Clamp the outer ring of a motor's rear bearing against a lip, so that the shaft cannot move along its axis. The datum is the ring's rear face.

- Bearing outer ring: 44 mm outside, 41.6 mm inside, with 0.3 mm edge chamfers.
- The carrier's floor lies 0.15 mm in front of the datum, inside a 56 mm dish. It has four M2 threads on a 49 mm circle.
- A 37.4 mm nose turns inside the plate at 2,730 rpm, and a 54 mm flange on it turns 2.3 mm behind the datum. Neither may touch the plate or its screws.
- Thrust: 160 N in either direction.
- Quantity: 1,000 a year.

Only 2.3 mm is free behind the bearing, so the plate is 2 mm thick and clears the turning flange by 0.3 mm. Its screw heads have to sink into it: four 90° countersinks, 4.6 mm across, leave 0.9 mm under the cone.

The 41.8 mm bore clears the turning nose by 2.2 mm. After the chamfers, a band 0.6 mm wide still presses on the bearing's ring. At 160 N that is about 2 MPa, and each screw takes 40 N plus its preload, so 6061-T6 is strong enough.

The outside is 55.8 mm, an easy fit in the dish, since the screws locate the plate. It is turned from tube with the clamping face cut first, then parted off, faced and countersunk.

The part in FreeCAD (millimetres):

```python
"""Retaining plate."""

import FreeCAD as App
import Part
from FreeCAD import Vector
from math import cos, hypot, radians, sin

EDGE = 0.3
CLEAR = {2: 2.4, 2.5: 2.9, 3: 3.4, 4: 4.5}
SINK = {2: 4.6, 2.5: 5.7}


def spaced(count, first=0):
    return [first + k * 360 / count for k in range(count)]


LIP_D = 41.8
DISH_D = 56
RETAINER_T, RETAINER_PCD, RETAINER_SCREWS_AT = 2, 49, spaced(4, 45)
RETAINER_OUTSIDE = [(DISH_D - 0.2, 0, EDGE), (DISH_D - 0.2, RETAINER_T, 0.2)]
RETAINER_INSIDE = [(LIP_D, 0, 0.2), (LIP_D, RETAINER_T, 0.2)]


def polar(r, angle):
    return r * cos(radians(angle)), r * sin(radians(angle))


def around(pcd, angles, z=0):
    """Places on a circle."""
    return [Vector(*polar(pcd / 2, a), z) for a in angles]


def outline(corners):
    """Points (radius, z) round a closed section, with its chamfers."""
    points = []
    for k, (d, z, *cut) in enumerate(corners):
        if not cut:
            points.append((d / 2, z))
            continue
        for d1, z1, *_ in (corners[k - 1], corners[(k + 1) % len(corners)]):
            share = cut[0] / hypot((d1 - d) / 2, z1 - z)
            points.append((d / 2 + (d1 - d) / 2 * share, z + (z1 - z) * share))
    return points


def half_section(outside, inside):
    points = [Vector(r, 0, z) for r, z in outline(outside + inside[::-1])]
    return Part.Face(Part.makePolygon(points + points[:1]))


def countersink_hole(place, radius, sink_radius, depth):
    """A hole down from place, with a 90 degree countersink."""
    down = Vector(0, 0, -1)
    hole = Part.makeCylinder(radius, depth, place, down)
    sink = Part.makeCone(sink_radius, radius, sink_radius - radius, place, down)
    return hole.fuse(sink)


plate = half_section(RETAINER_OUTSIDE, RETAINER_INSIDE).revolve(
    Vector(0, 0, 0), Vector(0, 0, 1), 360
)
for place in around(RETAINER_PCD, RETAINER_SCREWS_AT, RETAINER_T):
    plate = plate.cut(countersink_hole(place, CLEAR[2] / 2, SINK[2] / 2, RETAINER_T))

result = plate.removeSplitter()
Part.show(result)
```
